The bar clamps an 8 kg battery down in its tray inside a robot, and crews take it off by hand at each change of battery. It rests on two ears of the tray, each with an M6 thread for a knob, 210 mm apart across the battery. Between them the battery's top lies 2.7 mm lower than the ears. A foam pad, 150 × 50 and 4 thick, is glued under the bar and pushes up with at most 525 N when squeezed by 1.3 mm.

Two carrying grips on the battery leave 160 mm free between them. Bar and knobs, which are 20 high, must stay under a lid 39 mm above the ears. 200 a year.

It is a beam between two knobs, so a flat strip will do: 5 mm 5052 plate, laser-cut, tumbled to take the edge off for bare hands, and powder coated.

The strip is 232 long and 60 wide, which covers the pad and passes well between the grips. Two 6.6 mm holes take the knobs' studs. The corners are rounded to 6 mm.

The thickness comes from bending. With 525 N spread over the pad's 150 mm, the middle sees 262.5 × 67.5 = 17,700 N mm, or 71 MPa in a 60 × 5 section. The same strip in 2 mm sheet would not be overstressed, but it is (5/2)³ = 15.6 times as limp: it would bow away from the pad and press with only about 50 N, less than the battery's own weight of 78 N. At 5 mm the bar still bows about as much as the pad gives, so the true clamping force is nearer half of 525 N. With knobs it stands 25 mm high, 14 under the lid.

CAD program (CadQuery, mm):

```python
"""Battery bar."""

import cadquery as cq

CLEAR = {3: 3.4, 4: 4.5, 5: 5.5, 6: 6.6, 8: 9, 12: 12.3, 16: 16.3, 32: 32.3}
SIDE_T = 5
BATTERY = (260, 170, 130)
TRAY_PLAY = 3
TRAY_ARM = 60
TRAY_EAR = 26
TRAY_KNOB = BATTERY[1] / 2 + TRAY_PLAY + TRAY_EAR - 9

bar = (
    cq.Workplane("XY")
    .box(TRAY_ARM, 2 * TRAY_KNOB + 22, SIDE_T, centered=(True, True, False))
    .edges("|Z")
    .fillet(6)
    .faces(">Z")
    .workplane(origin=(0, 0, SIDE_T))
    .pushPoints([(0, -TRAY_KNOB), (0, TRAY_KNOB)])
    .hole(CLEAR[6])
)

result = bar
```
